We need the fixed inner ring of a reducer's output bearing, 5,000 a year. Measure rearward from the face where the gear ring seats.

- Gear ring: 85 mm outside, spigot 67.99 × 3 mm, O-ring 68 × 1 round the spigot's root. Four M3 screws enter 5.2 mm, sixteen M4 bolts up to 7 mm, all on a 77 mm circle; M4 from 0°, M3 from -11.25°.
- Rollers: 42, crossed at 45°, 6.3 mm, on an 85.3 mm circle at 13.7 mm. The outer ring has no opening, so they enter here, through a hole closed by an 8.995 mm radial plug at 101.25°. A 3.18 × 14.3 mm pin, parallel to the axis at radius 35.2, comes from behind and holds it.
- An 85 mm seal lip runs at 2 to 6.5 mm.
- Inside, a tube 62.14 mm across, 63.2 mm at 3.5 mm depth, swells up to 0.31 mm in radius. A flexing wall stands at 20.7 mm.

Loads: 150 N m tilt, 1 kN radial, and 5.5 kN of pull in each M4 bolt.

Rollers and a seal lip run on this ring while bolts pull on its threads, so it needs a hard skin over a soft core. I take 100Cr6, forged and turned, with raceway and seal land induction hardened and then ground.

The width is 19.7 mm, which leaves 1 mm to the flexing wall. The 64.6 mm bore clears the swollen tube by at least 0.4 mm. The raceway is a 90° V with a narrow relief at its root for the grinding wheel. The M4 threads are 8 mm deep; their core holes end 1.6 mm from the raceway flank.

The loading hole is 9 mm and lies midway between two M4 threads. The pin's hole is drilled to 2.9 mm while soft, then ground 0.02 mm under the pin for a press fit on both sides of the plug. The O-ring's recess is 0.75 mm deep, to squeeze the 1 mm cord by a quarter. A 20° lead-in at the front lets the seal lip slide on.

The part in CadQuery (millimetres):

```python
"""Inner ring of the roller bearing, with the threads for the gear ring's M3 screws and the M4 bolts.

z = 0 is the rear face, and +Z points to the front: the gear ring seats at z = 19.7, from which the brief measures rearward.
"""

from math import radians, sqrt, tan
import cadquery as cq

FLANGE_LENGTH = 22
RING_D = 85  # outside diameter, on which the seal's lip runs
LENGTH = 34
EDGE, FINE_EDGE = 0.3, 0.2
ROOT_R = 0.5  # inside corners of the hardened rings
M3, M4 = 3, 4
PITCH = {M3: 0.5, M4: 0.7}
M3_DEPTH, M4_DEPTH = 6, 8
DRILL_PAST = 1.5  # core hole beyond a blind thread
DRILL_POINT = 140
RING_CIRCLE, RING_HOLES = 77, 16
SCREWS = 4  # in each set
SPLINE_SCREW_ANGLE = -180 / RING_HOLES
OUTER_WIDTH, INNER_WIDTH = 18.7, 19.7
OUTER_BORE, INNER_BORE = 85.6, 64.6
RACE_D = (RING_D + OUTER_BORE) / 2
OUTER_RACE_Z = 7
ROLLER_D = 6.3
VEE = ROLLER_D / sqrt(2)  # half the diagonal of the square track; no play: the rollers' size grade is picked for a light preload
RELIEF_WIDTH, RELIEF_REACH = 0.5, 4.5  # wheel relief at the root of each V, from the track's middle
PLUG_ANGLE = 90 + 180 / RING_HOLES  # midway between two threads
PLUG_D = 9
PIN_D = 3.18
PIN_PRESS = 0.02
PIN_DRILL, PIN_SEAT_DEPTH = 2.9, 14.7  # the pin's holes are drilled soft, and ground after hardening
PIN_R, PIN_HOLE_DEPTH = 35.2, 15  # midway between the bore and the root of the V
SPLINE_WIDTH = 10
SPIGOT_D = 68
SPIGOT_SEAT_DEPTH = 3.5
RIM = FLANGE_LENGTH - OUTER_WIDTH
SEAL_LEAD_ANGLE = 20
LIP_LEAD = 1.2
SPIGOT_RECESS_D = 70.8
SPIGOT_RECESS_DEPTH = 0.75
SPLINE_Z = LENGTH - SPLINE_WIDTH
INNER_Z = SPLINE_Z - INNER_WIDTH
RACE_Z = RIM + OUTER_RACE_Z
INNER_RACE_Z = RACE_Z - INNER_Z


def lead_width(length):
    """How far a seal's lead-in of that length runs across."""
    return length * tan(radians(SEAL_LEAD_ANGLE))


def tapped_hole(d, depth):
    """Cutter for a blind thread from z = 0 down, with its core hole and drill point."""
    core, floor = (d - PITCH[d]) / 2, depth + DRILL_PAST
    return (
        cq.Workplane("XZ")
        .polyline([(0, 0), (0, -floor - core / tan(radians(DRILL_POINT / 2))), (core, -floor), (core, -depth),
                   (d / 2, -depth), (d / 2, 0)])
        .close()
        .revolve(360, (0, 0, 0), (0, 1, 0))
    )


def track_section(z):
    """The rollers' square track, standing on its corner: each ring takes one V of it."""
    return (
        cq.Sketch()
        .push([(RACE_D / 2, z)])
        .regularPolygon(VEE, 4)
        .rect(2 * RELIEF_REACH, RELIEF_WIDTH)
        .reset()
        .clean()
    )


def loading_hole():
    """Cutter for the radial hole on +X, with a lead-in at the bore, and for the pin's hole across it."""
    r, mouth, pin = PLUG_D / 2, INNER_BORE / 2 + EDGE, (PIN_D - PIN_PRESS) / 2
    drill = PIN_DRILL / 2
    plug = (
        cq.Workplane("XY", origin=(0, 0, INNER_RACE_Z))
        .polyline([(mouth - 1, 0), (RACE_D / 2, 0), (RACE_D / 2, r), (mouth, r), (mouth - 1, r + 1)])
        .close()
        .revolve(360, (0, 0, 0), (1, 0, 0))
    )
    pin_hole = (
        cq.Workplane("XZ", origin=(PIN_R, 0, 0))
        .polyline([(0, 0), (pin + FINE_EDGE, 0), (pin, FINE_EDGE), (pin, PIN_SEAT_DEPTH), (drill, PIN_SEAT_DEPTH),
                   (drill, PIN_HOLE_DEPTH), (0, PIN_HOLE_DEPTH + drill / tan(radians(DRILL_POINT / 2)))])
        .close()
        .revolve(360, (0, 0, 0), (0, 1, 0))
    )
    return plug.union(pin_hole)


bolt_thread, screw_thread = tapped_hole(M4, M4_DEPTH).val(), tapped_hole(M3, M3_DEPTH).val()
plug_hole = loading_hole()
seat_z, recess_z = INNER_WIDTH - SPIGOT_SEAT_DEPTH, INNER_WIDTH - SPIGOT_RECESS_DEPTH

ring = (
    cq.Workplane("XZ")
    .moveTo(INNER_BORE / 2 + EDGE, 0)
    .lineTo(RING_D / 2 - EDGE, 0)
    .lineTo(RING_D / 2, EDGE)
    # lead-in for the seal's lip
    .lineTo(RING_D / 2, INNER_WIDTH - LIP_LEAD)
    .lineTo(RING_D / 2 - lead_width(LIP_LEAD), INNER_WIDTH)
    # spigot seat and O-ring recess
    .lineTo(SPIGOT_RECESS_D / 2, INNER_WIDTH)
    .lineTo(SPIGOT_RECESS_D / 2, recess_z)
    .lineTo(SPIGOT_D / 2 + EDGE, recess_z)
    .lineTo(SPIGOT_D / 2, recess_z - EDGE)
    .lineTo(SPIGOT_D / 2, seat_z + ROOT_R)
    .tangentArcPoint((-ROOT_R, -ROOT_R), relative=True)
    .lineTo(INNER_BORE / 2, seat_z)
    .lineTo(INNER_BORE / 2, EDGE)
    .close()
    .revolve(360, (0, 0, 0), (0, 1, 0))
)
track = cq.Workplane("XZ").placeSketch(track_section(INNER_RACE_Z)).revolve(360, (0, 0, 0), (0, 1, 0))
ring = ring.cut(track)

front = cq.Workplane("XY", origin=(0, 0, INNER_WIDTH))
bolts = front.polarArray(RING_CIRCLE / 2, 0, 360, RING_HOLES).eachpoint(lambda loc: bolt_thread.moved(loc), True)
screws = front.polarArray(RING_CIRCLE / 2, SPLINE_SCREW_ANGLE, 360, SCREWS).eachpoint(
    lambda loc: screw_thread.moved(loc), True)
ring = ring.cut(bolts).cut(screws)
ring = ring.cut(plug_hole.rotate((0, 0, 0), (0, 0, 1), PLUG_ANGLE))

result = ring
```
